Extra lift is needed high up in an underwater vehicle, and more on its right than on its left. Ten pieces a year, five in each vehicle, supply it in equal steps.

Requirements, measured from the axis of a round housing 217 mm across:
- at least 60 g of net lift each, at 12 m depth (0.118 MPa)
- the plate above has its underside at 138 mm; leads run beneath it and reach down to 130 mm
- a side rail stands 160 mm out
- a hand opening in the plate must stay open for at least 50 mm each side of the middle
- up to four pieces stand in a row along the housing, the first against the flat face of a main float, within 103 mm
- the same piece must serve on the left and on the right
- students trim the vehicle with it at the poolside

Four pieces in 103 mm allow 25 mm each, so I rout them from rigid closed-cell PVC foam of 80 kg/m3. It bears 1.2 MPa, ten times the pressure at 12 m, and can be shaved with a knife when the vehicle is trimmed.

The outline fills the corner between housing and plate. It starts 55 mm out, which keeps the middle of the hand opening free, and ends at 150 mm, 10 mm short of the rail. The top lies at 126 mm, 4 mm under the leads; in its innermost 2.5 mm the rest of a corner round rises to 126.6 mm, which still leaves 3.4 mm. A hollow of 109.5 mm radius clears the housing by 1 mm, and the lower edge slopes up toward the outside.

The area is about 3,100 mm2, so each piece displaces 78 cm3, weighs 6 g and lifts about 72 g. Both faces are flat and alike: turned over, it fits the other side, and a row can be glued face to face.

The part in FreeCAD (millimetres):

```python
"""Wing float."""

import math
import FreeCAD as App
import Part
from FreeCAD import Vector

POST_L = 275
AXIS_Z = 137
TUBE_D = 217
FLOAT_T = 25
WING_X = 55

# x and y from the housing's axis. Leads lie between it and the top plate; its wings are shaved to trim the vehicle.
top = POST_L - AXIS_Z
bore_r = TUBE_D / 2 + 1
step_x, step_y, step_r = 52, top - 12, 5.5


def on_bore(x):
    """The point of the housing's clearance circle at x."""
    return Vector(x, math.sqrt(bore_r**2 - x**2), 0)


def on_round(x):
    """The point of the step's round at x."""
    dx = x - (step_x + step_r)
    return Vector(x, step_y + step_r - math.sqrt(step_r**2 - dx**2), 0)


bore_x = math.sqrt(bore_r**2 - 85**2)
round_x = step_x + step_r

bore_start, bore_end = on_bore(WING_X), Vector(bore_x, 85, 0)
round_start, round_end = Vector(round_x, step_y, 0), on_round(WING_X)

outline = Part.makePolygon([
    bore_end,
    Vector(100, 85, 0),
    Vector(150, 113, 0),
    Vector(150, step_y, 0),
    round_start,
])
edges = outline.Edges + [
    Part.Arc(round_start, on_round((round_x + WING_X) / 2), round_end).toShape(),
    Part.LineSegment(round_end, bore_start).toShape(),
    Part.Arc(bore_start, on_bore((WING_X + bore_x) / 2), bore_end).toShape(),
]
wing = Part.Face(Part.Wire(edges))

result = wing.extrude(Vector(0, 0, FLOAT_T))
Part.show(result)
```
